Needed: the middle section of a servo motor's body, which grips the wound stator and leads its heat to the front.

- Stator: steel ring, 53.09 mm outside, 14 long, its front end 6.7 behind the frame's front face. It must stay gripped at 100 °C against 0.955 N m.
- The stator's angle must be fixed. Insulator feet on its end, between 23.2 and 25.4 mm radius, leave 2.2 mm gaps at 45° and every quarter turn.
- Front and rear neighbours stand 26 mm apart. Each enters with a 52.96 mm spigot, 4 long, carrying an O-ring that stands 53.4 mm across.
- Four M3 screws pass lengthwise on a 59.6 mm circle, at 60° and every quarter turn.
- M5 heads (8.5 mm) and a key pass outside, on a 70 mm circle at 45°.
- Outside limit: 61 mm square.
- Winding loss is about 20 W; hose water outside.
- 20,000 a year.

Everything outside runs straight from end to end: flats, key hollows and screw holes. So the frame is a slice of a 6063 extrusion, sawn to 26 mm and bored from both ends.

The 53 mm bore grips the stator with 0.09 mm of interference. Between 20 and 100 °C aluminium outgrows steel by 11 x 10⁻⁶ x 53 x 80 = 0.047 mm, so about 0.04 mm remains. Full contact round the ring also carries the heat.

The profile's own hole is 51.4 mm. Boring leaves 2.3 mm of it as a ledge, where the hot frame stops on the stator. Four 2 mm ribs survive on that ledge and drop into the gaps between the insulator feet, which sets the angle.

A 20 degree cone opens each end to 53.7 mm, wider than the O-ring, so the ring is not cut. The wall is 3.5 mm at the flats and 2.8 mm in the hollows.

CAD program (build123d, mm):

```python
"""Stator frame. z = 0 is its rear face, and its front is up; names in Z_ count from the motor's rear end, 56 lower."""

from math import cos, radians, sin, tan
from build123d import *

SQUARE, FLAT, EDGE_R, HOLLOW_R = 60, 38.5, 2.5, 5
COVER_L = 19.5
HOUSING_L = 28.5
MID_L = 8
FRAME_L = 26
Z_HOUSING = COVER_L
Z_MID = Z_HOUSING + HOUSING_L
Z_FRAME = Z_MID + MID_L
SEAM = 0.3  # chamfer at each seam
BORE = 53
SPIGOT_L = 4
SEAL_LEAD_L = 1
SEAL_LEAD_ANGLE = 20
SEAT_L = SPIGOT_L + 0.4
TIE_R = 29.8
TIE_ANGLE = 60
TIE_HOLE = 3.4
LOBE_CORE = 4
COVER_SCREW = (16, -26)
SHEET = 0.5
SHEETS = 28
Z_STACK = 61.3
STACK = SHEET * SHEETS
LEDGE_D = 51.4
LEDGE_RIB_W = 2
LEDGE_RIB_R = 24.4


def polar(r, angle):
    return r * cos(radians(angle)), r * sin(radians(angle))


def lean(height, angle):
    return height * tan(radians(angle))


def quarters(x, y):
    return [(x, y), (-y, x), (-x, -y), (y, -x)]


TIE_HOLES = quarters(*polar(TIE_R, TIE_ANGLE))
COVER_HOLES = quarters(*COVER_SCREW)


def half_section(*points):
    """A face to revolve about Z, through points (r, z) or (r, z, corner radius)."""
    with BuildSketch(Plane.XZ) as section:
        Polygon(*[p[:2] for p in points], align=None)
        for r, z, radius in (p for p in points if len(p) == 3):
            fillet(section.vertices().sort_by_distance((r, z, 0))[0], radius)
    return section.sketch


def body_outline(z):
    """Four flats, with the corners hollowed for the key of the flange screws."""
    with BuildSketch(Plane.XY.offset(z)) as outline:
        Rectangle(SQUARE, FLAT)
        Rectangle(FLAT, SQUARE)
        fillet([v for v in outline.vertices() if abs(abs(v.X) - abs(v.Y)) < 0.01], HOLLOW_R)
        fillet([v for v in outline.vertices() if max(abs(v.X), abs(v.Y)) > SQUARE / 2 - 0.01], EDGE_R)
    return outline.sketch


def seat_line(face, way, depth=SEAT_L):
    """The turned line (r, z) of the seat for a spigot and its O-ring, from the face inward; way is 1 if it opens upward."""
    r = BORE / 2
    return [(r + lean(SEAL_LEAD_L, SEAL_LEAD_ANGLE), face), (r, face - way * SEAL_LEAD_L), (r, face - way * depth)]


LEDGE_Z = Z_STACK + STACK - Z_FRAME


def ledge_ribs():
    with BuildSketch() as ribs:
        with PolarLocations(LEDGE_RIB_R, 4, start_angle=45):
            RectangleRounded(2.5, LEDGE_RIB_W, 0.4, align=(Align.MIN, Align.CENTER))
    return ribs.sketch


def frame_section():
    """The extruded profile."""
    with BuildSketch() as section:
        add(body_outline(0))
        Circle(LEDGE_D / 2, mode=Mode.SUBTRACT)
        add(ledge_ribs())
        with Locations(*TIE_HOLES):
            Circle(TIE_HOLE / 2, mode=Mode.SUBTRACT)
        with Locations(*COVER_HOLES):
            Circle(LOBE_CORE / 2, mode=Mode.SUBTRACT)
    return section.sketch


with BuildPart() as frame:
    extrude(frame_section(), FRAME_L)
    ends = frame.faces().filter_by(Plane.XY)
    chamfer([edge for end in ends for edge in end.outer_wire().edges()], SEAM)
    revolve(half_section((0, 0), *seat_line(0, -1, LEDGE_Z), (0, LEDGE_Z)), Axis.Z, mode=Mode.SUBTRACT)
    revolve(half_section((0, FRAME_L), *seat_line(FRAME_L, 1), (0, FRAME_L - SEAT_L)), Axis.Z, mode=Mode.SUBTRACT)

result = frame.part
```
